We need the rear closure of a small hollow joint motor. It holds the rotor's rear bearing and carries the driver board.

Measure from the shoulder inside the motor housing, positive to the rear. The housing bore is 51 mm and 5.5 mm deep from that shoulder; ahead of the shoulder it is 50 mm. Angles run anticlockwise, seen from the front.

- Bearing: 17 × 23 × 4 mm, front face at −3, with a wave spring 0.6 mm high behind it.
- Windings: radius 17.5 to 23.5 mm, ending at −1.
- Rotor: 32 mm across, ending at −4.
- Encoder ring: 35 mm across, from 3.0 to 4.2, on a 19.4 mm hub that reaches forward to the bearing.
- Board: lies at 5.5, held by three M2.5 screws on a 45.6 mm circle at 60, 180 and 300°.
- Motor leads: a 4 mm sleeve at radius 21.75 mm, 140°.

The rotor turns at up to 6,400 rpm; bearing loads are light. Dry indoor use. 500 a year.

Everything here is round about one axis, and the bearing must run true to the housing bore. I turn the piece from 6061-T6 bar, drill it and anodise it.

The rim is 50.97 mm across, a slip fit in the 51 mm bore, and is bonded there. It is 5.5 mm thick, so its rear face brings the board to the right height and gives the M2.5 threads their full depth. The housing's shoulder is only 0.5 mm wide, from 50 to 51 mm, so the chamfer on the rim's front edge is just 0.2 mm: the flat reaches 50.57 mm and bears on 0.28 mm of the shoulder. With a chamfer of 0.5 mm, like the one at the mouth of the bearing's pocket, the flat would end at 49.97 mm; the rim would stop on its chamfer, and the board's height would not be sure. I ask the housing's designer to keep the inside corner at that shoulder no rounder than 0.2 mm, so that it clears the chamfer.

Inside the rim the web is only 2.5 mm thick. That leaves a 3 mm recess behind it, 41 mm across, for the 35 mm encoder ring.

The bearing sits in a 28 mm boss that reaches forward inside the windings, which saves length. Its pocket is 4.6 mm deep: 4 for the bearing and 0.6 for the spring. A lip with a 21 mm bore backs the spring and clears the encoder's hub by 0.8 mm all round. A 4.5 mm hole passes the leads.

The model, in FreeCAD:

```python
"""Small end shield. z points to the front; the housing's shoulder lies at z = -42.5, and the rear is below it."""

import math
import FreeCAD as App
import Part
from FreeCAD import Vector

SLIP = 0.03
LEAD_IN = 0.5
RIM_LEAD_IN = 0.2  # on the rim's front edge, whose flat must reach the housing's narrow shoulder

END_WALL = 2.5
WINDING = 3
SHIELD_T = 5.5
BEARING_W = 4
LEAD_ANGLE = 140
SHIELD_RIM = 5


def ring(circle, angles):
    return [(circle / 2 * math.cos(math.radians(a)), circle / 2 * math.sin(math.radians(a))) for a in angles]


def turned(profile):
    """Revolves a profile of (radius, z) about z."""
    points = [Vector(r, 0, z) for r, z in profile]
    face = Part.Face(Part.makePolygon(points + points[:1]))
    return face.revolve(Vector(0, 0, 0), Vector(0, 0, 1), 360)


def drill(work, z, spots, d, depth):
    """Holes into the work, from the level z down."""
    return work.cut([Part.makeCylinder(d / 2, depth, Vector(x, y, z - depth)) for x, y in spots])


# The small hollow joint module. z is its axis, z = 0 the face of its output flange, and the motor lies below.
gear_length = 22
stator_d = 50
stack = 10
bearing_d = 23  # outside of the 67 series rotor bearings
board_d = 51
lead_d = 4  # sleeve of the motor's leads

wall = -gear_length - END_WALL
stack_top = wall - WINDING - 1
stack_end = stack_top - stack
shield = stack_end - WINDING - 1
rear = shield - SHIELD_T
board_screws = ring(board_d - 5.4, (60, 180, 300))
lead_hole_d = lead_d + 0.5
lead_hole = ring(board_d - lead_d - 3.5, [LEAD_ANGLE])[0]  # for the motor's leads

rim, boss, seat, floor = (stator_d + 1 - SLIP) / 2, bearing_d / 2 + 2.5, (bearing_d + SLIP) / 2, shield - END_WALL
top, lip = stack_end - 1, stack_end - 1 - BEARING_W - 0.6
body = turned([(seat + LEAD_IN, top), (boss, top), (boss, shield), (rim - RIM_LEAD_IN, shield), (rim, shield - RIM_LEAD_IN), (rim, rear),
               (board_d / 2 - SHIELD_RIM, rear), (board_d / 2 - SHIELD_RIM, floor), (seat - 1, floor), (seat - 1, lip), (seat, lip), (seat, top - LEAD_IN)])
body = drill(body, shield, board_screws, 2.5, SHIELD_T)
body = drill(body, shield, [lead_hole], lead_hole_d, SHIELD_T)

result = body.removeSplitter()
Part.show(result)
```
